Design the replaceable seat of a small solenoid valve that throttles air and nitrogen. A plunger with a flat rubber face closes on it from above, and gas leaves down through it. Heights are from the seat face in the valve block.

- Block: M4 x 0.5 hole, tapped 5 mm deep but breaking into the outlet bore about 3.3 mm down, with a counterbore 5.8 mm across and 0.78 mm deep for a 3.5 x 1 mm O-ring.
- Sealing plane: 1.7 mm above the face. The rubber is 4 mm across and pressed down with 0.46 N.
- Gas feed: a hole in the same face, its near edge 4.4 mm from the axis, stays open.
- Spring above: its hub's underside is 1.88 mm up when shut, from 3.8 to 4.8 mm radius.
- Flow: 5 SLPM of air at 0.5 bar drop needs about 0.49 mm² of opening, at 0.13 mm lift.
- Opening: at 2 bar drop, the most it meets, about 0.49 N of magnet pull is left to overcome gas force.
- Dry gas, -10 to 70 °C; 3,000 a year.

At 0.13 mm lift the gas passes through the ring-shaped gap under the rubber. A 1.2 mm bore gives pi x 1.2 x 0.13 = 0.49 mm², as asked. The bore's own 1.13 mm² is over twice that, so lift controls the flow. A 3 mm bore would put 0.2 x 7.07 = 1.41 N on the plunger at 2 bar, more than the 0.49 N left to open it.

The lip is 1.6 mm across, leaving a land 0.2 mm wide. The springs press on it with 0.46 / 0.88 = 0.5 MPa, against 0.2 MPa of gas. Its flank slopes at 45 degrees to back up the narrow land.

I turn it from 316L hexagon bar, 7 mm across flats, so the head needs no milling for a spanner. The head covers the O-ring counterbore, and its corners stop 0.36 mm short of the feed hole. At 1.2 mm high it clears the spring by 0.68 mm.

Below the head, a neck 3.2 mm across and 1 mm long passes through the O-ring before the M4 thread begins.

The part in build123d (millimetres):

```python
"""Orifice."""

from build123d import *

JET = 4
JET_BORE, JET_SHANK, JET_NECK, JET_NECK_L = 1.2, 3.8, 3.2, 1
JET_AF, JET_HEAD_H, JET_LEAD, LIP_D, LIP_H = 7, 1.2, 0.4, 1.6, 0.5
UP = (Align.CENTER, Align.CENTER, Align.MIN)


def section(*points):
    """Half section of a round piece, from (diameter, z) points."""
    with BuildSketch(Plane.XZ) as s:
        Polygon(*[(d / 2, z) for d, z in points], align=None)
    return s.sketch.faces()


with BuildPart() as p:
    with BuildSketch():
        RegularPolygon(JET_AF / 2, 6, major_radius=False)
    extrude(amount=JET_HEAD_H)
    revolve(section((0, -JET_SHANK), (JET - 2 * JET_LEAD, -JET_SHANK), (JET, JET_LEAD - JET_SHANK), (JET, -JET_NECK_L),
                    (JET_NECK, -JET_NECK_L), (JET_NECK, 0), (0, 0)), Axis.Z)
    with Locations((0, 0, JET_HEAD_H)):
        Cone(LIP_D / 2 + LIP_H, LIP_D / 2, LIP_H, align=UP)
    Hole(JET_BORE / 2)

result = p.part
```
